This part drives the hollow input of a reducer that rolls a robot's forearm. Measure along the axis from the free end of the input tube.

- Input tube: 44.97 mm outside. Its last 14 mm have two flats, 0.5 mm deep and 90° apart. The reducer's case begins 22.5 mm before the tube's end.
- A cable tube, 34 mm outside, runs through the middle and on past the end, turning at another speed.
- Belt: HTD 5M, 9 mm wide, its middle 9.25 mm beyond the input tube's end. It comes from a 24-tooth pulley that guides it on both sides.
- Reduction: 1.5 to 1.
- Peak torque 5.7 N m here, up to 3,333 rpm.
- A guard wall stands 36 mm from the axis.
- The space is dry and closed, and the belt must be replaceable.
- Yearly need: 400.

A reduction of 1.5 from 24 teeth means 36 teeth, and a rim of 56.16. The belt pulls with only 5.7 / 0.0286 = 199 N, so aluminium is strong enough and keeps the fast side light. I turn it from 7075-T6, cut the grooves and hard anodise it against belt wear.

The bore is 45 for 15 mm, then steps down to 38. That step rests on the end of the input tube and so sets the belt's plane, and 38 leaves 2 mm all round the cable tube.

The hub is 60 across, which gives 7.5 of wall for two M5 set screws at 90°. They press on the tube's flats, 7.5 from its end, so the pulley can't slip round.

There is one flange, 63 across, on the reducer's side. The other pulley already guides the belt both ways, and the open side lets a new belt slip on. The flange clears the guard wall by 4.5.

The model, in CadQuery:

```python
"""J4 pulley. z = 0 is the flange's face towards the belt, 4.5 beyond the input tube's end, and z runs away from the reducer."""

import math
import cadquery as cq

LEAD_IN = 0.5
FIT = 0.03

HTD_PITCH = 5
HTD_LINE = 0.57
HTD_DEPTH, HTD_ROOT, HTD_FLANK, HTD_TIP = 2.16, 1.56, 7, 0.48  # a 5M pulley's groove: depth, root radius, flank angle and tip radius
DRIVEN_TEETH = 36
PULLEY_FACE = 9.5


def polar(radius, degrees):
    return radius * math.cos(math.radians(degrees)), radius * math.sin(math.radians(degrees))


def pulley_d(teeth):
    return round(teeth * HTD_PITCH / math.pi - 2 * HTD_LINE, 2)


def groove_side(teeth):
    """One side of a 5M groove on the x axis: the rim, the flank's two ends and the floor; then the centres of the tip's and the root's arcs."""
    rim, along, out = pulley_d(teeth) / 2, cq.Vector(*polar(1, HTD_FLANK)), cq.Vector(*polar(1, 90 + HTD_FLANK))
    root = cq.Vector(rim - HTD_DEPTH + HTD_ROOT, 0)
    start = root + out * (HTD_ROOT + HTD_TIP)
    tip = start + along * (math.sqrt(start.dot(along) ** 2 - start.Length ** 2 + (rim - HTD_TIP + FIT) ** 2) - start.dot(along))
    return [tip + tip.normalized() * HTD_TIP, tip - out * HTD_TIP, root + out * HTD_ROOT, root - cq.Vector(HTD_ROOT, 0)], tip, root


def grooved(teeth):
    """The flared, round-tipped grooves of a 5M pulley."""
    (rim, upper, lower, floor), tip, _ = groove_side(teeth)
    middle = tip + (rim + upper - tip * 2).normalized() * HTD_TIP
    groove = (
        cq.Workplane("XY")
        .moveTo(rim.x + 1, rim.y)
        .lineTo(rim.x, rim.y)
        .threePointArc((middle.x, middle.y), (upper.x, upper.y))
        .lineTo(lower.x, lower.y)
        .threePointArc((floor.x, floor.y), (lower.x, -lower.y))
        .lineTo(upper.x, -upper.y)
        .threePointArc((middle.x, -middle.y), (rim.x, -rim.y))
        .lineTo(rim.x + 1, -rim.y)
        .close()
        .extrude(PULLEY_FACE)
        .val()
    )
    return cq.Workplane("XY").polarArray(0, 0, 360, teeth).eachpoint(lambda loc: groove.moved(loc))


rim_r = pulley_d(DRIVEN_TEETH) / 2

# corners (r, z): up the outside, then down the bore
profile = [
    (30 - LEAD_IN, -19.5),
    (30, -19.5 + LEAD_IN),
    (30, -1.5),
    (31.5, -1.5),
    (31.5, -LEAD_IN),
    (31.5 - LEAD_IN, 0),
    (rim_r, 0),
    (rim_r, PULLEY_FACE - LEAD_IN),
    (rim_r - LEAD_IN, PULLEY_FACE),
    (19 + LEAD_IN, PULLEY_FACE),
    (19, PULLEY_FACE - LEAD_IN),
    (19, -4.5 + LEAD_IN),
    (19 + LEAD_IN, -4.5),
    (22.5, -4.5),
    (22.5, -19.5 + LEAD_IN),
    (22.5 + LEAD_IN, -19.5),
]

pulley = cq.Workplane("XZ").polyline(profile).close().revolve(360, (0, 0), (0, 1))
pulley = pulley.cut(grooved(DRIVEN_TEETH))

# M5 set screws, from the front and from the right
for plane, origin in (("YZ", (30, 0, -12)), ("XZ", (0, -30, -12))):
    pulley = pulley.cut(cq.Workplane(plane, origin=origin).circle(5 / 2).extrude(-9))

result = pulley
```
